The rear fuselage of a drone is two thin plastic half shells, upper and lower, that meet on a horizontal seam. This part backs the seam from inside and stiffens the tail sideways.

- Datum: rear face of the last frame, which is 4 thick. The tail cone's spigot starts 370 mm aft of it.
- Inside half width of the shells at the seam: 75.7 mm at 0, 55.1 at 184, 47.8 at 368, in a smooth curve.
- Side load: 54 N from the fin, 446 mm aft of the datum.
- Both shells are bonded to it along the seam.
- The frame has two slots for it, 20.2 x 4.2 and right through, centred 20 mm either side of the middle at the seam's height.
- Mass here upsets the balance, so keep it light.
- -30 to +45 °C, with condensation.
- 60 a year.

A flat piece that follows the seam does both jobs, so this is 4 mm plywood, laser cut to the shells' inner curve less a glue line, then varnished, except on the outer edge and the tabs, which stay bare for the glue. Its edge gives both shells a common land.

The fin's load bends it in its own plane, where only the edges work hard. Three windows 104 long, and 100, 84 and 76 wide, take out the middle. About 11 mm is left along each side at the narrowest places, with 12 mm bars between windows and 24 mm corner radii.

Where the first window's rear corners begin, the moment is 54 x 0.354 = 19 N m. The edge strips stand about 113 apart and are 13 wide there, so each carries 169 N on 53 mm², or 3 MPa, even if the shells help with nothing.

No diagonals cross the windows, so the strips also bend as they pass on the 54 N, half each. This is worst beside the third window, where they are 10.7 wide: 27 N x 28 mm, half the window's straight side, is 0.76 N m, or 10 MPa. The fin's moment there adds 2 MPa. Birch plywood bears 20 MPa or more even across its face grain, so a peak of 12 is safe.

Two 20 mm tabs enter the frame in front. The rear end stops 2 mm short of the spigot.

The part in build123d (millimetres):

```python
"""Tail keel. y runs aft, and the frame's rear face, the datum, lies at y = 564. The seam is at z = 2, the middle of the plywood."""

import math
from functools import cache
from build123d import *

SHELL = 1.5
PLY = 4
GLUE = 0.15
SIDES = (1, -1)  # left, right
NOSE_Y = -512
WIDEST_Y = -186
TAIL_Y = 1164
HALF_WIDTHS = (123, 123, 122, 119, 114, 103, 89, 71, 58, 52, 49, 47, 45)  # evenly spaced from WIDEST_Y to TAIL_Y
CROWN = 105
FULLNESS = 2.5
BELLY = 135
REAR_FRAME_Y = 560
KEEL_END_Y = 932
TAB = 20
KEEL_TAB_X = 20
CUT = Mode.SUBTRACT


def curve(plane, points, tangents=None):
    ways = tangents and [plane.x_dir * u + plane.y_dir * v for u, v in tangents]
    return Edge.make_spline([plane.from_local_coords(p) for p in points], ways, parameters=list(range(len(points))), scale=False)


def lines(plane, *points):
    return [Edge.make_line(plane.from_local_coords(a), plane.from_local_coords(b)) for a, b in zip(points, points[1:])]


def steps(first, last, count):
    return [first + (last - first) * k / count for k in range(count + 1)]


def b_spline(values, share):
    """A uniform cubic B-spline that starts and ends on its first and last value."""
    knots = (2 * values[0] - values[1], *values, 2 * values[-1] - values[-2])
    run = share * (len(values) - 1)
    k = min(int(run), len(values) - 2)
    t = run - k
    weights = ((1 - t) ** 3, 3 * t**3 - 6 * t * t + 4, -3 * t**3 + 3 * t * t + 3 * t + 1, t**3)
    return sum(w * v for w, v in zip(weights, knots[k:k + 4])) / 6


def girth(y, inset=0):
    """Half width, crown, belly and fullness of the fuselage at y: an ellipsoid ahead of WIDEST_Y, a B-spline behind."""
    widest, slimmest = HALF_WIDTHS[0], HALF_WIDTHS[-1]
    if y < WIDEST_Y:
        share = math.sqrt(1 - ((WIDEST_Y - y) / (WIDEST_Y - NOSE_Y - inset)) ** 2)
        return (widest - inset) * share, (CROWN - inset) * share, (BELLY - inset) * share, FULLNESS
    half = b_spline(HALF_WIDTHS, (y - WIDEST_Y) / (TAIL_Y - WIDEST_Y))
    share = (half - slimmest) / (widest - slimmest)
    return half - inset, slimmest + (CROWN - slimmest) * share - inset, slimmest + (BELLY - slimmest) * share - inset, 2 + (FULLNESS - 2) * share


def stations(y0, y1):
    return steps(y0, y1, max(4, round((y1 - y0) / 35)))


def windows(w, h, points, r=0):
    with Locations(*points):
        RectangleRounded(w, h, r, mode=CUT) if r else Rectangle(w, h, mode=CUT)


def tabs(w, h, points):
    with Locations(*points):
        Rectangle(w, h)


def pair(x, y):
    return [(-x, y), (x, y)]


def plan_edge(y0, y1, side):
    """One long edge of the keel: the inside of the shells at the seam, less the glue line and 0.07, as the shells lean in 2 degrees from the seam."""
    return [(side * (girth(y, SHELL + GLUE)[0] - 0.07), y) for y in stations(y0, y1)]


def keel_outline(y0, y1):
    left, right = (plan_edge(y0, y1, side) for side in SIDES)
    return Face(Wire([curve(Plane.XY, left), *lines(Plane.XY, left[-1], right[-1]), curve(Plane.XY, right), *lines(Plane.XY, right[0], left[0])]))


@cache
def make_tail_keel():
    with BuildPart() as keel:
        with BuildSketch():
            add(keel_outline(REAR_FRAME_Y + PLY, KEEL_END_Y))
            tabs(TAB, 2 * PLY, pair(KEEL_TAB_X, REAR_FRAME_Y + PLY))
            for y, width in ((628, 100), (744, 84), (860, 76)):
                windows(width, 104, [(0, y)], 24)
        extrude(amount=PLY)
    return keel.part


result = make_tail_keel()
```
